This lug joins the supply and house neutrals in a 200 A meter socket, one cable from above and one from below, on a common vertical line. Cables are copper or aluminium, 9.5 to 17.3 mm bare, stiff, and laid in from the front.

Each is clamped by a sliding cap, 24 mm wide, 23 mm long and 16 mm thick, with its underside 21.5 mm above the cable's bed. A rib on the cap's upper end, 2.5 mm thick and 4 mm high, must land on the lug. Both caps come off upwards. Each pushes forward with 11.7 kN.

The lug mounts on a flat earthed plate with M5 threads 7.5 mm above and below its centre. Screw heads and washers are up to 11 mm across and 4.9 mm high together. Insulating walls stand 38 mm apart on either side as far as 35 mm above and below centre, then close in to 29 mm. Box walls are 163.5 mm above and below centre, and each cable needs 127 mm to bend. 100,000 a year.

Both cables lie in one channel, so an extrusion gives the whole working section: an 18.5 mm round-bottomed bed, grooves 24.8 mm wide for the caps, and lips 6.5 mm thick to hold them down. In shear the lips see 11,700 / (2 x 6.5 x 20.5) = 44 MPa. I use 6061-T6, tinned so that it suits copper and aluminium cable. The walls beside the grooves work harder than the lips: they are 6.1 mm thick and 23 mm long at each cap, and are pulled 4.7 mm off their middle. They see 5,850 / (23 x 6.1) + 6 x 5,850 x 4.7 / (23 x 6.1²) = 235 MPa, just under the alloy's yield of 240 MPa. With so little in hand, the first lengths must be clamped at full force and gauged for spread before the die is passed.

Sawn to 70 mm, it leaves about 128 mm to each box wall. The upper cap slides out at the top. The lower one can't pass it, so I mill a 24 mm window through the lips in the middle, just longer than the cap. The lower cap's rib lands on the window's edge.

The two M5 screws sit between the cable ends, in 12.7 mm counterbores 5 mm deep, so the heads stay below the bed. That leaves 3.5 mm of floor under them. At 37 mm wide it fits between the insulating walls, and it ends just where they close in. The 24 mm upper cap still slides out between them.

The model, in FreeCAD:

```python
"""Neutral lug, lying on its back: Y is up and Z forward, from the cable's bed at mid-length."""

import FreeCAD as App
import Part
from FreeCAD import Vector

M5_HOLE = 5.5
LUG_W = 37
CABLE_D = 18.5
LIP_GAP = 19
LUG_TOP, LUG_FLOOR, LUG_CORNER, DIE_R = 44, 8.5, 10, 0.5
SLIDE_W, SLIDE_L, SLIDE_T = 24, 23, 16  # the sliding cap
SLIDE_Z, SLIDE_PLAY = 21.5, 0.4  # it passes over the insulation of a 24 mm cable
NEUTRAL_L, NEUTRAL_WINDOW = 70, SLIDE_L + 1  # the lower cap goes in through the window
BOND_Y, BOND_D, BOND_DEEP = 7.5, 12.7, 5  # the neutral's screws lie sunk between its cables
NEUTRAL_YS = (BOND_Y, -BOND_Y)
WINDOW_Z = SLIDE_Z + SLIDE_T - DIE_R


def centred_box(width, length, bottom, top):
    return Part.makeBox(width, length, top - bottom, Vector(-width / 2, -length / 2, bottom))


def channel():
    y = -NEUTRAL_L / 2
    along = Vector(0, NEUTRAL_L, 0)

    w = LUG_W / 2
    outline = Part.makePolygon([
        Vector(-w + LUG_CORNER, y, -LUG_FLOOR),
        Vector(w - LUG_CORNER, y, -LUG_FLOOR),
        Vector(w, y, -LUG_FLOOR + LUG_CORNER),
        Vector(w, y, LUG_TOP),
        Vector(-w, y, LUG_TOP),
        Vector(-w, y, -LUG_FLOOR + LUG_CORNER),
        Vector(-w + LUG_CORNER, y, -LUG_FLOOR),
    ])
    body = Part.Face(outline).extrude(along)

    r = CABLE_D / 2
    left, right = Vector(-r, y, r), Vector(r, y, r)
    top_left, top_right = Vector(-r, y, LUG_TOP), Vector(r, y, LUG_TOP)
    slot = Part.Wire([
        Part.Arc(left, Vector(0, y, 0), right).toShape(),
        Part.LineSegment(right, top_right).toShape(),
        Part.LineSegment(top_right, top_left).toShape(),
        Part.LineSegment(top_left, left).toShape(),
    ])
    body = body.cut(Part.Face(slot).extrude(along))
    body = body.cut(centred_box(LIP_GAP, NEUTRAL_L, SLIDE_Z, 2 * LUG_TOP))

    # grooves for the cap
    groove_top = SLIDE_Z + SLIDE_T
    groove = centred_box(SLIDE_W + 2 * SLIDE_PLAY, NEUTRAL_L, groove_top - SLIDE_T - SLIDE_PLAY, groove_top)
    groove = groove.makeFillet(SLIDE_PLAY, [e for e in groove.Edges if e.Length > NEUTRAL_L - 0.01])
    body = body.cut(groove).removeSplitter()

    lips = [e for e in body.Edges if e.CenterOfMass.z > LUG_TOP - 0.01 and e.Length > NEUTRAL_L - 0.01]
    return body.makeFillet(2 * DIE_R, lips)


lug = channel()
lug = lug.cut(centred_box(2 * LUG_W, NEUTRAL_WINDOW, WINDOW_Z, WINDOW_Z + LUG_TOP))
for y in NEUTRAL_YS:
    lug = lug.cut(Part.makeCylinder(BOND_D / 2, BOND_DEEP + CABLE_D / 2, Vector(0, y, -BOND_DEEP)))
    lug = lug.cut(Part.makeCylinder(M5_HOLE / 2, LUG_FLOOR, Vector(0, y, -LUG_FLOOR)))

result = lug.removeSplitter()
Part.show(result)
```
